Front half of a mains-powered bench pump's case, with its control panel. Datum: drive axis at the head's seat; x right, y back, z up.

- Rear cover: side-view seam is an arc through (y, z) 36, -97; 48, 36; 88.5, 163. The cover has an internal step for a lip. 2.9 mm screws: x ±72, z -61, from the front; x 0, z 114, from behind, through a sleeve of the cover that ends at y 84.
- Panel plane: starts at y 8, z 73, rises backward at 43°.
- On it (x, distance upslope): keys 0 and ±18.5, 16.5; ±38.5, 27.5 and 44.5. Display 63 x 26 at 41, under a 68 x 31 x 0.5 pane. Film 110 wide, from 1.5 to an arched top at 76.
- Board 9.5 below the panel; 2.2 mm screws at ±41, 57.5 and 14; ±9.5, 8.
- Head bracket 78.5 x 57.5, centred z 7.3; its 3 mm foam, on a flange at y 11, needs squeezing to 2.
- Flame-retardant; wiped with ethanol. 3,000 yearly.

Curved outside, with a sloped panel, screw points and board supports inside: one moulding replaces many joined pieces, and 3,000 a year carries the tool. I use flame-retardant ABS with a 3 mm wall, drawn along the pump's length.

The panel lies in a hollow between two cheeks. The film sits in a 0.5 mm recess. The pane lies on a ledge 0.5 mm lower, about 2 mm wide round the display opening.

Six posts hold the board. They stand square to the sloped panel, so each gets a ramp along the draw to release from the mould. Their 1.8 mm pilot holes cannot follow the draw and are drilled afterwards.

Behind the head the wall steps back to a flat at y 6. Its inner face is then at y 9, 2 mm from the bracket's flange, which squeezes the foam by a third. The opening leaves 1 mm all round the bracket.

A 2.5 mm lip enters the cover and aligns the seam, so three screws are enough.

The part in build123d (millimetres):

```python
"""Front shell. Here z counts from the bench, 67 below the brief's datum; x and y are as in the brief."""

import functools
import itertools
import math
from build123d import *

LOW = (Align.CENTER, Align.CENTER, Align.MIN)
CUT = Mode.SUBTRACT
DRAFT = 0.7
PILOT = 2.4  # for 2.9 thread-forming screws


def pair(x, *rest):
    return [(-x, *rest), (x, *rest)]


def slope(angle):
    return math.tan(math.radians(angle))


def upright(y, z=0):
    """A plane across the pump that faces the front."""
    return Plane((0, y, z), (1, 0, 0), (0, -1, 0))


AXIS_Z = 67
HALF_WIDTH, WALL, BELLY = 90, 3, 10
EDGE_BLEND, FLANK_HOLLOW = 2.5, 0.025  # the flank's hollow deepens with its height
SEAM = [(36, -30), (48, 103), (88.5, 230)]  # y, z of the arc between shell and cover
LIP_L, LIP_PLAY = 2.5, 0.2
SHELL_ROWS = [((84.5, 95, 8.8), (95, 19.8), 0), ((83, 60, 9.5), (60, 20.5), 0), ((82, 34, 10), (35, 21), 0),
              ((80.5, 22, 10.6), (23, 21.6), 0), ((78, 13, 12), (15, 22.3), 0.3), ((75.5, 8, 16), (11, 24.5), 1.2),
              ((74.3, 6, 25), (9.5, 31), 2), ((74, 4.5, 44), (8.5, 47), 2), ((74, 3, 80), (8.5, 76), 2),
              ((74, 4.5, 116), (11.5, 105), 2), ((74, 9, 139), (17, 123), 2), ((74, 18.5, 158), (25, 135.5), 5),
              ((74, 32, 173), (35, 143), 9), ((74, 50, 182), (47, 147.5), 12), ((74.5, 71, 185), (60, 149.5), 12.5),
              ((75, 95, 186.5), (95, 152), 12.5)]
COVER_ROWS = [(20, (75, 187.5), 151, 20, 82.2), (71, (74.5, 185), 149, 24, 81.6), (140, (73.7, 180), 142, 29, 80.7),
              (208, (73, 172), 127, 34, 79.8), (275, (72, 159.5), 100, 39, 79)]
COVER_CROWN = 12.5
BAY_Y, BAY_W, BAY_Z = 6, 122, (30, 110)  # flat behind the head
LUGS, LUG_D, LUG_Y, LUG_SEAT_Y = pair(72, 6), 10, (25, 48), 33.5
TOP_SCREW_Z, TOP_BOSS_Y = 181, 84
PANEL_TILT = 43
PANEL = Plane(Location((0, 8, 140), (PANEL_TILT, 0, 0)))
SCOOP_HALF, SCOOP_FLARE = 59.5, 28
FILM_HALF = 55
FILM_V = (1.5, 67.5, 76)
FILM_SINK = 0.5
KEYS = [(18.5, 16.5), (0, 16.5), (-18.5, 16.5), *pair(38.5, 27.5), *pair(38.5, 44.5)]
WINDOW_V = 41
PANE_T = 0.5
LCD_W = 63
LCD_H = 26
PANE_W = 68
PANE_H = 31
KEY_HEIGHT = 9.5
POSTS, POST_W, POST_PILOT = pair(41, 57.5) + pair(41, 14) + pair(9.5, 8), 4.4, 1.8
PANEL_OPENINGS = [((0, WINDOW_V), (LCD_W + 1, LCD_H + 1)), *[(key, (4.4, 4.4)) for key in KEYS]]
BRACKET_W = 78.5
BRACKET_H = 57.5
BRACKET_V = 7.3


def outline(corners):
    """A face from corners (x, y) or (x, y, radius)."""
    face = Face(Wire.make_polygon([c[:2] for c in corners]))
    for x, y, r in (c for c in corners if len(c) > 2):
        face = face.fillet_2d(r, [face.vertices().sort_by_distance((x, y))[0]])
    return face if face.normal_at().Z > 0 else -face


def skin(ribs, wall, steps):
    """A smooth body through ribs, less a wall. A rib is the right half of a control polygon: bulges and corners in turn."""
    run = [0, *itertools.accumulate((b[1] - a[1]).length for a, b in zip(ribs, ribs[1:]))]
    rails = [Edge.make_spline(list(points), parameters=run).geom_adaptor() for points in zip(*ribs)]
    ribs = [[Vector(rail.Value(run[-1] * k / steps)) for rail in rails] for k in range(steps + 1)]
    rings = [rib + [Vector(-x, y, z) for x, y, z in rib[-2:0:-1]] for rib in ribs]
    wires = []
    for k, ring in enumerate(rings):
        before, after, points = rings[max(k - 1, 0)], rings[min(k + 1, len(rings) - 1)], []
        for i, p in enumerate(ring):
            way = sum((step.normalized() for step in (p - before[i], after[i] - p) if step.length), Vector())
            a, b = ((side).cross(way).normalized() for side in (p - ring[i - 1], ring[i + 1 - len(ring)] - p))
            q = p - (a + b) * (wall / (1 + a.dot(b)))
            points.append(q if 0 < k < len(rings) - 1 else Vector(q.X, p.Y, q.Z))
        edges = []
        for i in range(0, len(points), 2):
            last, bulge, corner, following = (points[(i + j) % len(points)] for j in (-1, 0, 1, 2))
            start, end, leave = (c + (to - c).normalized() * EDGE_BLEND for c, to in ((last, bulge), (corner, bulge), (corner, following)))
            edges += [Edge.make_bezier(start, bulge, end), Edge.make_bezier(end, corner, leave)]
        wires.append(Wire(edges))
    return Solid.make_loft(wires)


def on_side(y, z, lean):
    """The case is widest along the seam and leans in from there."""
    return Vector(HALF_WIDTH - slope(lean) * (y - 32 - z / 6), y, z)


def half_rib(crown, shoulder, crease, *lower):
    rib = [Vector(0, shoulder.Y, shoulder.Z) + crown * 2, shoulder, (shoulder + crease) / 2 - (FLANK_HOLLOW * shoulder.Z, 0, 0), crease]
    for corner in lower:
        rib += [(rib[-1] + corner) / 2, corner]
    return [*rib, Vector(0, rib[-1].Y, rib[-1].Z)]


@functools.cache
def shell_body(wall=0):
    ribs, hub = [], Vector(95, 80)
    for k, (shoulder, crease, crown) in enumerate(SHELL_ROWS):
        way = Vector(SHELL_ROWS[k + 1][0]) - SHELL_ROWS[k - 1][0] if 0 < k < len(SHELL_ROWS) - 1 else Vector(0, 1, 0)
        inward = hub + (Vector(crease) - hub) / 5
        ribs.append(half_rib(Vector(0, -way.Z, way.Y).normalized() * crown, Vector(shoulder), on_side(*crease, -1.5), on_side(inward.X, inward.Y, -1.5)))
    return skin(ribs, wall, 48)


@functools.cache
def cover_body(wall=0):
    return skin([half_rib(Vector(0, 0, COVER_CROWN), Vector(x, y, z), on_side(y, crease, DRAFT), on_side(y, chine, DRAFT), Vector(keel, y, BELLY))
                 for y, (x, z), crease, chine, keel in COVER_ROWS], wall, 10)


def ahead_of(arc, shift=0):
    """All that lies in front of an arc in the side view."""
    ends = [Vector(-120, y + shift, z) for y, z in arc]
    rest = Wire.make_polygon([ends[2], (-120, -40, ends[2].Z), (-120, -40, ends[0].Z), ends[0]], close=False)
    return Solid.extrude(Face(Wire([Edge.make_three_point_arc(*ends), *rest.edges()])), (240, 0, 0))


def hollowed(body, room, trim):
    """The wall between a body and the room inside it, open where trim cuts both."""
    faces, mouths = [], []
    for solid in (body, room):
        cut = solid & trim
        mouths.append(cut.faces().filter_by(GeomType.CYLINDER).sort_by(SortBy.AREA)[-1])
        faces += cut.faces() - mouths[-1:]
    return Solid(Shell([*faces, *(mouths[0] - mouths[1]).faces()]))


def scoop(wall=0):
    """The hollow between the cheeks, whose floor is the control panel."""
    half, flare = SCOOP_HALF + 0.6 * wall, 25 * slope(SCOOP_FLARE)
    with BuildPart() as hollow:
        with BuildSketch(Plane.XZ.offset(20)):
            add(outline([(-half, -wall, 2 + wall), (half, -wall, 2 + wall), (half + flare, 25 - wall), (-half - flare, 25 - wall)]))
        extrude(amount=-130)
    return PANEL * hollow.part


def bay(wall=0):
    """The shallow recess behind the head."""
    with BuildPart() as hollow:
        for y, sides, below, above in ((BAY_Y, 0, 0, 0), (0, 6, 6, 22)):
            with BuildSketch(upright(y + wall)):
                with Locations((0, BAY_Z[0] - below - 0.4 * wall)):
                    RectangleRounded(BAY_W + 2 * sides + 0.8 * wall, BAY_Z[1] - BAY_Z[0] + below + above + 0.6 * wall, 1.5, align=(Align.CENTER, Align.MIN))
        loft()
    return hollow.part


def film_outline(grow=0):
    foot, corner, crown = FILM_V
    half = FILM_HALF + grow
    with BuildSketch() as film:
        with BuildLine():
            Polyline((-half, corner + grow), (-half, foot - grow), (half, foot - grow), (half, corner + grow))
            ThreePointArc((half, corner + grow), (0, crown + grow), (-half, corner + grow))
        make_face()
        fillet(film.vertices(), 5.5 + grow)
    return film.face()


def pane_outline(grow=0):
    with BuildSketch() as pane:
        with Locations((0, WINDOW_V)):
            RectangleRounded(PANE_W + 2 * grow, PANE_H + 2 * grow, 1 + grow)
    return pane.face()


def lugs(start, end):
    """Screw lugs under the case, drafted from start to end."""
    with BuildPart() as part:
        with BuildSketch(upright(start)):
            with Locations(*[(x, z - LUG_D / 2) for x, z in LUGS]):
                top = BELLY + 0.8 - LUGS[0][1] + LUG_D / 2
                add(outline([(-LUG_D / 2, 0, 4.7), (LUG_D / 2, 0, 4.7), (LUG_D / 2, top), (-LUG_D / 2, top)]))
        extrude(amount=start - end, taper=DRAFT)
    return part.part


cup = hollowed(*(shell_body(wall) - scoop(wall) - bay(wall) for wall in (0, WALL)), ahead_of(SEAM, LIP_L))
rebate = ahead_of(SEAM, 2 * LIP_L) - ahead_of(SEAM) - cover_body((WALL + LIP_PLAY) / 2)
recess = [PANEL.offset(-FILM_SINK) * film_outline(0.2), PANEL.offset(FILM_SINK) * film_outline(1.4)]
ledge = [PANEL.offset(-FILM_SINK - PANE_T) * pane_outline(0.2), PANEL * pane_outline(1.4)]
ears = lugs(38, LUG_Y[0]) & ahead_of(SEAM)
with BuildPart() as boss:
    with BuildSketch(upright(TOP_BOSS_Y, TOP_SCREW_Z)):
        Circle(3)
    extrude(amount=36, taper=-DRAFT)
    split(bisect_by=PANEL.offset(-WALL / 2), keep=Keep.BOTTOM)
    with Locations(upright(TOP_BOSS_Y, TOP_SCREW_Z)):
        Cone(PILOT / 2 + 0.06, PILOT / 2 - 0.16, 22, align=LOW, mode=CUT)
with BuildPart() as post:  # carries the panel board; its ramp lies along the mould's pull
    height = KEY_HEIGHT - WALL + 0.3
    for z in (0, height):
        with BuildSketch(Plane((0, POST_W / 2, z))):
            Rectangle(POST_W + 2 * z * slope(1), POST_W + z / slope(PANEL_TILT - 1), align=(Align.CENTER, Align.MAX))
    loft()
    Cylinder(POST_PILOT / 2, height - 0.3, align=LOW, mode=CUT)
with BuildSketch() as openings:
    for place, size in PANEL_OPENINGS:
        with Locations(place):
            Rectangle(*size)
with BuildPart() as shell:
    add(cup)
    add(rebate, mode=CUT)
    add([ears, boss.part])
    loft(recess, mode=CUT)
    loft(ledge, mode=CUT)
    with Locations(PANEL.offset(-KEY_HEIGHT)), Locations(*POSTS):
        add(post.part)
    extrude(PANEL * openings.sketch, -WALL, mode=CUT)
    with BuildSketch(upright(BAY_Y + WALL + 1, AXIS_Z + BRACKET_V)):
        Rectangle(BRACKET_W + 2, BRACKET_H + 2)
    extrude(amount=WALL + 2, mode=CUT)
    with Locations(upright(LUG_Y[0])), Locations(*LUGS):
        CounterBoreHole(1.6, 3, LUG_SEAT_Y - LUG_Y[0], 14)

result = shell.part
```
